Driven wheel of an indoor driverless carrier: the running surface.

It goes round a solid aluminium rim, 138 mm in diameter and 40 mm wide, and must bring the wheel to 150 mm. The rim may be cut up to 6 mm deep to hold it.

What it has to stand:
- 311 N of wheel load and 160 N sideways;
- 15 N m of peak drive torque, in both directions, and frequent braking;
- 100 rpm for a whole shift, on dry coated floors that it must not mark;
- turning on the spot under load.

It stays on the rim for the wheel's life. The yearly need is 600.

The surface must grip the floor and never creep on its rim. TPU wears well and can be injected straight onto the rim as an insert, so it flows into whatever is cut there.

Two inner ribs, 4 mm wide and 2 mm deep and 24 mm apart, hold it sideways. Between them, twelve 5 mm pegs reach 5 mm into the rim and take the torque without relying on the bond. At 15 N m they share 15 / 0.069 = 217 N, or 18 N each, which is 0.9 MPa in shear.

The outside is 150 mm at mid-width and falls by 0.5 mm in radius toward each edge. The wheel so bears near its middle and scrubs less when it turns on the spot. The same slope, about 1.4 degrees, frees the tread from a mould that parts at the middle. The outer edges are rounded at 3 mm.

The model, in build123d:

```python
"""Wheel tread."""

from build123d import *

WHEEL_D = 150
WHEEL_W = 40
TREAD_T = 6
TREAD_RIB, TREAD_RIB_PITCH, TREAD_PEG, TREAD_PEGS = (4, 2), 24, (5, 5), 12  # width and depth of what keys the tread into the rim
X, Y, Z = Vector(1, 0, 0), Vector(0, 1, 0), Vector(0, 0, 1)
SIDES = (-1, 1)


def turned(profile):
    """A body of revolution about z through (radius, z) points."""
    with BuildSketch(Plane.XZ) as section:
        with BuildLine():
            Polyline(*profile, close=True)
        make_face()
    revolve(section.sketch, axis=Axis.Z)


def at(point, z_dir=Z, x_dir=None):
    """The place of a piece whose origin lies at the point and whose z points that way."""
    return Location(Plane(point, x_dir or (Y if abs(Vector(z_dir).X) > 0.9 else X), z_dir))


def grid(dx, dy, z=0, x=0, y=0):
    """The corners of a rectangle, or the ends of a line if one side is 0."""
    return [(x + i * dx / 2, y + j * dy / 2, z) for i in (SIDES if dx else (0,)) for j in (SIDES if dy else (0,))]


HUB_D = WHEEL_D - 2 * TREAD_T
PEG_WAYS = [X.rotate(Axis.Z, k * 360 / TREAD_PEGS) for k in range(TREAD_PEGS)]


def tread_keys(z, mode):
    """Two ribs hold the tread sideways in the rim, and a ring of pegs between them takes the torque."""
    with BuildSketch(Plane.XZ) as ribs:
        with Locations(*grid(0, TREAD_RIB_PITCH, x=HUB_D / 2, y=z)):
            Rectangle(2 * TREAD_RIB[1], TREAD_RIB[0])
    revolve(ribs.sketch, axis=Axis.Z, mode=mode)
    with Locations(*[at(way * (HUB_D / 2) + Z * z, way, Z) for way in PEG_WAYS]):
        Cylinder(TREAD_PEG[0] / 2, 2 * TREAD_PEG[1], mode=mode)


r, half, crown = WHEEL_D / 2, WHEEL_W / 2, 0.5
with BuildPart() as tread:
    turned([(HUB_D / 2, -half), (r - crown, -half), (r, 0), (r - crown, half), (HUB_D / 2, half)])
    fillet(tread.edges().filter_by(GeomType.CIRCLE).filter_by(lambda e: abs(e.radius - r + crown) < 0.01), 3)
    tread_keys(0, Mode.ADD)

result = tread.part
```
